A thick hose has to be held up in front of a robot's elbow, clear of the arm, by a boom that moves with it. At its root, x = 0, the boom rests on a block 50 × 40 mm and 15 high, held by two M8 cap screws from above at x = ±12; at x = 290 an equal block lies on top of it and carries the hose's ring, held by two M8 screws at 278 and 302 whose nuts are above. Weight and pull of the hose come to 200 N in any direction, at x = 313 and about 140 mm above the root block. Dust and spatter reach it, and 40 are made a year.

The load may come from any side, so a square tube suits it better than a flat bar. I saw 345 mm from 40 × 40 × 4 mm S235 box section; it is as wide as the blocks, and runs from x = −25 to 320.

The screws clamp one wall each, because screws through both walls would squeeze the tube. At the root the lower wall has 9 mm holes, and the upper wall has 16 mm holes that let the 13 mm heads and the key through. At the far end it is the other way round, with the heads inside and the nuts on top.

The weakest section is at the root's outer holes: 200 N × 301 mm over about 3,700 mm³ gives 16 MPa. All holes are drilled in one jig.

The model, in CadQuery:

```python
"""Hose boom."""

import cadquery as cq

CLEARANCE = {3: 3.4, 4: 4.5, 5: 5.5, 6: 6.6, 8: 9, 10: 11, 12: 13.5, 16: 18, 20: 22}

TRAY_SPACER = 15
BOOM_BOLTS = [(-12, 0), (12, 0)]


def box_tube(w, h, wall, at, length):
    outer = cq.Workplane("YZ", origin=at).rect(w, h).extrude(length).edges("|X").fillet(2 * wall)
    inner = cq.Workplane("YZ", origin=at).rect(w - 2 * wall, h - 2 * wall).extrude(length).edges("|X").fillet(wall)
    return outer.cut(inner)


BOOM, BOOM_WALL, BOOM_L, BOOM_BLOCK = 40, 4, 345, (50, 40, TRAY_SPACER)
RING_POST = (290, 0, BOOM_BLOCK[2] + BOOM)  # on the boom's far end
RING_BOLTS = BOOM_BOLTS  # from inside the boom, with nuts on top


def drilled(at, points, d):
    """Holes through one wall of the boom, up from that point."""
    return cq.Workplane("XY", origin=at).pushPoints(points).circle(d / 2).extrude(BOOM_WALL)


bottom, top = BOOM_BLOCK[2], BOOM_BLOCK[2] + BOOM - BOOM_WALL

boom = (
    box_tube(BOOM, BOOM, BOOM_WALL, (-25, 0, BOOM_BLOCK[2] + BOOM / 2), BOOM_L)
    .cut(drilled((0, 0, bottom), BOOM_BOLTS, CLEARANCE[8]))
    .cut(drilled((0, 0, top), BOOM_BOLTS, 16))
    .cut(drilled((RING_POST[0], 0, top), RING_BOLTS, CLEARANCE[8]))
    .cut(drilled((RING_POST[0], 0, bottom), RING_BOLTS, 16))
)

result = boom
```
